- Links a robot's shoulder roll motor to the arm-turning motor below it.
- Datum: middle of the roll motor; x along its axis toward the output, z up.
- Roll motor: 68 mm across. Output face at x = 37.5 with a 24 mm pilot, six M4 on 38 mm, and a 3 mm dowel, 4 proud, at z = 19.
- Turning motor: output faces up at z = -46, with a 13 mm pilot, four M3 on 23 mm, and a 3 mm dowel, 4 proud, at x = -11.5.
- A separate cheek supports the roll motor's far end. It joins this part at x = -26 by three M3 screws at y = -10, 0 and 10, z = -40.5.
- A 3 mm cable runs from the roll output's centre to the turning motor's. In the base it lies in a slit sleeve, 4.5 mm outside and 19 long.
- Cover: two M3 at y = ±19.9, z = -11.5, outside the cheek. Its inside lies at x = 43 at z = -36, and at 38 at z = -44.
- Peak torque 96 N m about x.
- 200 a year.

With the far cheek separate, this part is an L: one cheek on the roll output and a base under the motor. It is milled from a 7075 block, since both motor seats must stay square to each other and 200 a year would not pay for a casting pattern.

The cheek is 5 mm thick, which sinks the M4 heads and just fits under the cover. Its round end has a radius of 27.5 mm, and it narrows to 33 mm at the base. If it takes the whole peak there, 96,000 / (5 x 33² / 6) = 106 MPa, far below what 7075 bears. The weakest place is the corner below. The bevel leaves 3.7 mm there, so the same sum gives 96,000 / (3.7 x 33² / 6) = 143 MPa, and the sharp inside edge and the twist of the base add to that. Before it is made, that edge must get a 3 mm radius, which leaves 4.9 mm and still clears the motor by 1.2.

The base is 10.5 mm thick and clears the motor by 1.5. The four M3 heads lie sunk in it, 5 mm above the lower output. Its end at x = -26 has three M3 threads for the other cheek.

A 4 mm slot runs down the cheek from the output's centre, between two screws, and into a 4.5 mm hole in the base. The cable lies inside the outline, under the cover.

The part in CadQuery (millimetres):

```python
"""Shoulder fork."""

import math
import cadquery as cq

# ISO 273, ISO 10642
M3_PITCH, M3_CLEAR = 0.5, 3.4
M4_CLEAR, M4_COUNTERSINK = 4.5, 8.96
M3_WELL, M3_WELL_FLOOR = 6.8, 5.04  # diameter, and height above the mating face
DOWEL_D = 3
LEAD_IN = 0.4
SLEEVE_D = 4.5  # the sleeve lines the cable hole of the fork

CHEEK = 5
RADIUS = 27.5
INNER = 37.5
OUTER = INNER + CHEEK
TOP = RADIUS + 1
BASE_TOP, BASE_BOTTOM = -35.5, -46
SPLIT = 26
LUGS = [(-10, -40.5), (0, -40.5), (10, -40.5)]
CABLE_Z = -40.5
WAY_WIDTH, WAY_DEPTH = 4, 13.5
BASE = BASE_TOP - BASE_BOTTOM


def tapped_hole(d, depth):
    """Thread at its major diameter, the tap drill's run-out and its point."""
    core, floor = (d - M3_PITCH) / 2, depth + 3 * M3_PITCH
    return (
        cq.Workplane("XY")
        .polyline([
            (0, 0), (0, d / 2), (depth, d / 2), (depth, core), (floor, core),
            (floor + core * math.tan(math.radians(20)), 0),
        ])
        .close()
        .revolve(360, (0, 0), (1, 0))
    )


def side_profile():
    """A round end that runs by its tangents to the base."""
    y, z = 16.5, -36
    angle = math.atan2(z, y) + math.acos(RADIUS / math.hypot(y, z))
    ty, tz = RADIUS * math.cos(angle), RADIUS * math.sin(angle)
    return (
        cq.Workplane("YZ")
        .moveTo(ty, tz)
        .threePointArc((0, RADIUS), (-ty, tz))
        .lineTo(-y, z)
        .lineTo(-y, BASE_BOTTOM)
        .lineTo(y, BASE_BOTTOM)
        .lineTo(y, z)
        .close()
    )


# Driven cheek and base, parted from the idler cheek at the split
fork = (
    cq.Workplane("XZ")
    .polyline([
        (-SPLIT, BASE_BOTTOM), (31, BASE_BOTTOM), (OUTER, -36), (OUTER, TOP),
        (INNER, TOP), (INNER, BASE_TOP), (-SPLIT, BASE_TOP),
    ])
    .close()
    .extrude(40, both=True)
    .intersect(side_profile().extrude(60, both=True))
)

# Output seat, cable way and the threads for the cover; local X points down
cheek = cq.Workplane(cq.Plane(origin=(OUTER, 0, 0), xDir=(0, 0, -1), normal=(1, 0, 0)))
cover_y, cover_z = 23 * math.cos(math.radians(30)), 23 * math.sin(math.radians(30))
fork = (
    fork.copyWorkplane(cheek)
    .pushPoints([(0, 0)])
    .hole(24, CHEEK)
    .edges(cq.selectors.NearestToPointSelector((INNER, 0, 0)))
    .chamfer(LEAD_IN)
    .pushPoints([(-19, 0)])
    .hole(DOWEL_D, CHEEK)
    .polarArray(19, 30, 360, 6)
    .cskHole(M4_CLEAR, M4_COUNTERSINK, 90, CHEEK)
    .pushPoints([(cover_z, cover_y), (cover_z, -cover_y)])
    .hole(3, CHEEK)  # tapped M3
)

# The next module's output is screwed under the base.
base = cq.Workplane("XY", origin=(0, 0, BASE_TOP))
fork = (
    fork.copyWorkplane(base)
    .pushPoints([(0, 0)])
    .hole(13, BASE)
    .edges(cq.selectors.NearestToPointSelector((0, 0, BASE_BOTTOM)))
    .chamfer(LEAD_IN)
    .pushPoints([(-11.5, 0)])
    .hole(DOWEL_D, BASE)
    # where the head lies deep, a drilled well leads to it
    .polarArray(11.5, 45, 360, 4)
    .circle(M3_WELL / 2)
    .cutBlind(M3_WELL_FLOOR - BASE)
)
fork = (
    fork.copyWorkplane(cq.Workplane("XY", origin=(0, 0, BASE_BOTTOM + M3_WELL_FLOOR)))
    .polarArray(11.5, 45, 360, 4)
    .cskHole(M3_CLEAR, M3_WELL, 90, M3_WELL_FLOOR)
)

# Cable way down the cheek and the cable's hole through the base
fork = (
    fork.copyWorkplane(cheek)
    .pushPoints([(-CABLE_Z / 2, 0)])
    .slot2D(-CABLE_Z + WAY_WIDTH, WAY_WIDTH)
    .cutBlind(-WAY_DEPTH)
    .pushPoints([(-CABLE_Z, 0)])
    .hole(SLEEVE_D, OUTER)
)

# Threads for the idler cheek
for y, z in LUGS:
    fork = fork.cut(tapped_hole(3, 7.2).translate((-SPLIT, y, z)))

result = fork
```
